A warehouse robot drives and brakes through two wheels, and each needs a tread on its iron hub. The hub's rim is a plain cylinder, 147 mm in diameter and 48 mm wide, and its axle runs 82.5 mm above a concrete floor with damp patches. A fixed housing surrounds the wheel at a radius of 86 mm. The tread carries 1.6 kN in normal running and up to 3.2 kN when a tall load leans over in a curve, at up to 2 m/s, with a peak torque of 90 Nm. It must also drain static charge from hub to floor, with less than 1 gigaohm in the whole path. The yearly need is 800.

The axle height asks for a 165 mm tread, so on a 147 mm rim there are 9 mm of material, with 3.5 mm left to the housing. I use polyurethane for its grip and wear on concrete, in a static-dissipative grade because an ordinary one would insulate the robot.

A pushed-on ring could creep under torque and would make a doubtful electrical joint. I mould the tread straight onto the unpainted rim, over a conductive primer. The bond then carries 90 Nm / 73.5 mm = 1.2 kN over 22,000 mm², about 0.06 MPa.

The tread covers the full 48 mm of the rim. Its two outer edges are rounded to 2 mm, so they do not start to tear when the wheel turns on the spot. The mould parts round the middle of the tread.

The part in OpenSCAD (millimetres):

```openscad
// Tyre.

$fn = 256;

WHEEL_D = 165;
WHEEL_W = 48;
HUB_D = 147;
FILLET = 2;

module profile() {
    hull() {
        translate([HUB_D / 2, -WHEEL_W])
            square([(WHEEL_D - HUB_D) / 2 - FILLET, WHEEL_W]);
        for (z = [-WHEEL_W + FILLET, -FILLET])
            translate([WHEEL_D / 2 - FILLET, z])
                circle(r = FILLET, $fn = 64);
    }
}

rotate_extrude()
    profile();
```
